The lid of a bench centrifuge needs an outer cover. Places are in mm from the rotor's axis (front at −y) and up from the deck.

- The deck is 554 wide, from y −318 to 278. The fascia's top lies 4 to 10 below it.
- The lid turns 65° about a line at y 260, z 44. Behind the axis a gasket, 18 high, reaches radius 258.
- Hinge parts fill x 170 to 219 on both sides, up to z 60, and pass out at the rear.
- Four steel props carry the cover at x ±255: at y −210, about 56 high, and at y 150, 75 high.
- A viewing port, 24 across, sits on the axis.
- The chamber draws its air through the lid's rear.
- One hand works the lid at its front edge, with up to 56 N.
- Total height above the deck: at most 148.
- It is wiped with 70% ethanol.
- We make 1,500 a year, and have injection tools only for palm-sized parts.

At 546 mm wide the cover is far too large for our injection tools, and in sheet steel its rounded steps would need many seams. I thermoform it from ABS, 2.6 mm thick, over a raised tool, with 4° of draft, and trim it on five axes.

It ends 3 mm above the deck and 4 mm inside it at each side. A middle part, 442 mm wide, stands 16 mm higher than the shoulders, and this step stiffens the top. At the front it reaches about 17 mm beyond the deck, which gives the hand an edge to lift. The shoulders rest on the four props, so the hand's force goes into steel.

As the lid opens, its rear edge swings down and forward, to within 1.3 mm of the deck. It would hit the gasket, so an arch is cut there, 22 mm above the deck at its top. The arch's edge swings 24.5 mm from the hinge line, and the gasket comes within 27.1 mm of it, which leaves a gap of 2.6 mm. With the arch's top at 17 mm the edge would swing at 29.2 mm, and near the middle it would drag 2 mm deep over the gasket. Two notches, 56 mm wide, clear the hinges. Eight slots of 60 × 6 mm between them let in the air, out of the way of splashes from above.

The part in CadQuery (millimetres):

```python
"""Lid skin."""

from math import radians, tan
import cadquery as cq

WIDTH = 554
REAR = 278
DECK = 362
HEIGHT = 456
SKIN_T = 2.6
LID_GAP = 3
LID_DRAFT = 4
LID_W, LID_REAR, LID_CORNER, TONGUE_W = 546, 272, 22, 442
SHOULDER = [(-326, -20), (-300, 32, 45), (-150, 78, 600), (300, 78), (300, -20)]
TONGUE = [(-346, -20), (-314, 45, 61), (-152, HEIGHT - DECK, 616), (300, HEIGHT - DECK), (300, -20)]
SIGHT_D = 24
ARCH = [(-205, -17), (205, -17), (102, 22, 60), (-102, 22, 60)]  # clears the gasket by 2.6 as the lid opens
AIR_SLOT, AIR_SLOTS = (60, 6), [(x, z) for x in (-105, -35, 35, 105) for z in (36, 50)]
HINGE_X = 192.5
HINGE_NOTCH = (56, 120)


def outline(corners, inset=0):
    """A polygon whose corners are (u, v) or (u, v, radius)."""
    points = [c[:2] for c in corners]
    shape = cq.Sketch().polygon(points + points[:1])
    for u, v, radius in (c for c in corners if len(c) == 3):
        shape.reset().vertices(cq.selectors.NearestToPointSelector((u, v, 0))).fillet(radius)
    if inset:
        wire = shape.reset().wires().val()
        return cq.Sketch().face(wire.offset2D(-inset, "intersection")[0])
    return shape.reset()


def mirrored(corners):
    """The right half of a polygon, and then its left half."""
    return corners + [(-u, *rest) for u, *rest in reversed(corners)]


def creases(part):
    """The edges of a part at which two faces meet at an angle."""
    solid = part.val()

    def is_crease(edge):
        middle = edge.positionAt(0.5)
        normals = [face.normalAt(middle) for face in edge.ancestors(solid, "Face")]
        return normals[0].dot(normals[-1]) < 0.99

    return part.edges().filter(is_crease)


def drafted(plan, inset, top):
    """A plan, given at the lid's lower edge, drawn up with the lid's draft."""
    return (
        cq.Workplane("XY", origin=(0, 0, -10))
        .placeSketch(outline(plan, inset - (10 + LID_GAP) * tan(radians(LID_DRAFT))))
        .extrude(top + 10, taper=LID_DRAFT)
    )


def lid_step(profile, plan, radius, inset):
    """One level of the skin: its side profile inside a drafted plan, with the top edges rounded."""
    side = (
        cq.Workplane("YZ", origin=(-WIDTH, 0, 0))
        .placeSketch(outline(profile, inset))
        .extrude(2 * WIDTH)
    )
    step = drafted(plan, inset, 110).intersect(side)
    return creases(step).filter(lambda e: e.positionAt(0.5).z > 0).fillet(radius - inset)


def skin_form(inset):
    """The solid under the skin's outer face, or under its inner face."""
    side, half = LID_W / 2, TONGUE_W / 2
    shoulder = lid_step(SHOULDER, mirrored([(side, -400), (side, LID_REAR, LID_CORNER)]), 12, inset)
    tongue = lid_step(TONGUE, mirrored([(half, -400), (half, half, half - 10)]), 10, inset)
    form = shoulder.union(tongue)
    return creases(form).filter(lambda e: e.positionAt(0.5).z > 0).fillet(3 + inset)


above_gap = cq.Workplane("XY", origin=(0, 0, LID_GAP)).box(
    2 * WIDTH, 2 * WIDTH, HEIGHT, centered=(True, True, False)
)
sight = cq.Workplane("XY").circle(SIGHT_D / 2).extrude(HEIGHT)

rear = cq.Workplane("XZ", origin=(0, REAR, 0))
arch = rear.placeSketch(outline(ARCH)).extrude(18)
notches = (
    rear.pushPoints(mirrored([(HINGE_X, 0)]))
    .rect(*HINGE_NOTCH)
    .extrude(18)
    .edges("|Y")
    .fillet(4)
)
air_slots = rear.pushPoints(AIR_SLOTS).rect(*AIR_SLOT).extrude(18).edges("|Y").fillet(2.5)

skin = (
    skin_form(0)
    .intersect(above_gap)
    .cut(skin_form(SKIN_T))
    .cut(sight)
    .cut(arch)
    .cut(notches)
    .cut(air_slots)
)

result = skin
```
